- 150 a year, for the foot of a robot's turning column in a clean room.
- The part turns the column tube from a belt, and carries its lower end on a bearing round a fixed 45 mm shaft.
- Datum: the bearing's lower face, z = 0; angles about the shaft.
- Bearing: 45 × 58 × 7 mm. Its outer ring turns with the part and takes 270 N downward from the column.
- Belt: T5, 20 mm wide, mid-plane at z = 11, from a 26-tooth pulley at twice the speed.
- Tube: starts at z = 22; 80 mm outside, bored 72.4 mm for 23 mm. A groove 4.5 wide and 2 deep runs down its outside at 22.5°. A 3 mm pin hole lies opposite, 11 mm above its end.
- A stop ring fits against z = 0 with three M3 screws on a 68 mm circle at 60°, 180° and 300°, and a 4 mm dowel at 120°.
- Torque: 8 N m peak.

The ratio fixes 52 teeth, 81.9 mm over the tips. Thick 6061 tube is turned, drilled and hobbed, so that bearing seat, teeth and tube spigot share one axis.

The tube decides the joint. Its groove leaves only 1.8 mm of wall over the socket, and a press fit would load that strip in tension. The spigot is therefore 72.36 mm, a sliding fit, and is bonded over its 22 mm length. At 8 N m the bond sees 8,000 / 36.2 / 5,000 = 0.04 MPa. A 3 mm pin at 202.5° sets the angle.

The bearing presses into a seat 7 mm deep. Above it the bore narrows to 54 mm, which leaves a 2 mm shoulder on the outer ring for the column's weight and still clears the 45 mm shaft by 4.5 mm. The stop ring's threads and dowel sit in the solid between seat and teeth.

The part in CadQuery (millimetres):

```python
"""Tube pulley."""

import math
import cadquery as cq

RING_PRESS, DOWEL_PRESS = 0.01, 0.02  # bearing rings sit in K7 and on k5, and against a shoulder

B6809_SEAT = 58 - RING_PRESS
B6809_WIDTH = 7
LEAD_IN = 0.5
PILOT_PLAY = 0.04

T5_PITCH = 5
T5_CORD = 0.85  # pitch diameter less outside diameter
T5_TOOTH = (2.65, 1.8, 1.2)  # of the belt: width at its root and at its tip, height
T5_PLAY = 0.02  # of that tooth in its groove
T5_MODULE = 1.5  # of the hob
T5_FLANK = math.radians(14.5)  # its pressure angle
R4_LARGE_TEETH = 52
TUBE_PULLEY_H = 22
TUBE_SEAT = (72.4, 22)
COLUMN_BORE = 54
GROOVE_ANGLE = 22.5
R_FLAG_PCD = 68
PITCH = {3: 0.5, 4: 0.7, 5: 0.8, 6: 1.0}
DRILL_POINT = 118


def polar(r, angle):
    return r * math.cos(math.radians(angle)), r * math.sin(math.radians(angle))


def ring(d, count, start=0):
    return [polar(d / 2, start + 360 * k / count) for k in range(count)]


def blind_holes(d, depth, drill, drill_depth, points):
    """Cutters for like holes, going up from z = 0."""
    point = drill / 2 / math.tan(math.radians(DRILL_POINT / 2))
    tool = (
        cq.Workplane("XZ")
        .polyline([
            (0, 0), (d / 2, 0), (d / 2, depth), (drill / 2, depth),
            (drill / 2, drill_depth), (0, drill_depth + point),
        ])
        .close()
        .revolve(360, (0, 0), (0, 1))
        .val()
    )
    return cq.Workplane("XY").pushPoints(points).eachpoint(lambda loc: tool.moved(loc))


def tapped(d, depth, points):
    return blind_holes(d, depth, d - PITCH[d], depth + 2.5 * PITCH[d], points)


def reamed(d, depth, points):
    return blind_holes(d, depth, round(d - 0.2, 1), depth + 1, points)


def dowel_seat(d, depth, points):
    return reamed(d - DOWEL_PRESS, depth, points)


TIP_D = round(T5_PITCH * R4_LARGE_TEETH / math.pi - T5_CORD, 2)


def involute(angle):
    return math.tan(angle) - angle


def half_gap(shift, radius):
    """Half the angle, in radians, that a hobbed groove spans at a radius."""
    local = math.acos(min(1, T5_MODULE * R4_LARGE_TEETH / 2 * math.cos(T5_FLANK) / radius))
    return (math.pi / 2 - 2 * shift * math.tan(T5_FLANK)) / R4_LARGE_TEETH + involute(local) - involute(T5_FLANK)


def hob_shift():
    """The profile shift at which the hob's groove just takes the belt's tooth."""
    top = TIP_D / 2
    root, tip, high = T5_TOOTH
    spare = min(
        half_gap(0, r) - (width + T5_PLAY) / 2 / r
        for width, r in ((root, top), (tip, top - high))
    )
    return round(spare * R4_LARGE_TEETH / 2 / math.tan(T5_FLANK), 3)


def grooves(height):
    """What the hob takes off a pulley."""
    # The belt's teeth seat in the grooves by their tips; the flanks are involute
    shift = hob_shift()
    top, root = TIP_D / 2 + 0.1, T5_MODULE * (R4_LARGE_TEETH / 2 + shift - 1.25)
    right, left = [
        [polar(r, side * math.degrees(half_gap(shift, r))) for r in (top, (top + root) / 2, root)]
        for side in (-1, 1)
    ]
    groove = (
        cq.Workplane("XY")
        .moveTo(*right[0])
        .threePointArc(right[1], right[2])
        .lineTo(*left[2])
        .threePointArc(left[1], left[0])
        .close()
        .extrude(height)
        .val()
    )
    return cq.Workplane("XY").polarArray(0, 0, 360, R4_LARGE_TEETH).eachpoint(lambda loc: groove.moved(loc))


TUBE_PIN_Z = TUBE_SEAT[1] / 2  # a pin opposite the groove clocks each bonded end
SPIGOT_D = TUBE_SEAT[0] - PILOT_PLAY  # bonded with retaining compound, as a press would split the tube at its groove
R_FLAG_SCREWS, R_FLAG_DOWEL = ring(R_FLAG_PCD, 3, 60), polar(R_FLAG_PCD / 2, 120)
SPIGOT_PIN_L = (SPIGOT_D - COLUMN_BORE) / 2 + 2

pin = (
    cq.Workplane("YZ", origin=(SPIGOT_D / 2 - SPIGOT_PIN_L, 0, TUBE_PULLEY_H + TUBE_PIN_Z))
    .circle((3 - DOWEL_PRESS) / 2)
    .extrude(SPIGOT_PIN_L + 0.5)  # the tool starts above the mouth
    .rotate((0, 0, 0), (0, 0, 1), GROOVE_ANGLE + 180)
)

pulley = (
    cq.Workplane("XY")
    .circle(TIP_D / 2)
    .extrude(TUBE_PULLEY_H)
    .faces(">Z")
    .workplane()
    .circle(SPIGOT_D / 2)
    .extrude(TUBE_SEAT[1])
    .faces(">Z")
    .edges()
    .chamfer(1)
    .faces("<Z")
    .workplane()
    .cboreHole(COLUMN_BORE, B6809_SEAT, B6809_WIDTH)
    .faces("<Z")
    .edges(cq.selectors.RadiusNthSelector(0))
    .chamfer(LEAD_IN)
    .cut(grooves(TUBE_PULLEY_H))
    .cut(tapped(3, 7, R_FLAG_SCREWS))
    .cut(dowel_seat(4, 6.5, [R_FLAG_DOWEL]))
    .cut(pin)
)

result = pulley
```
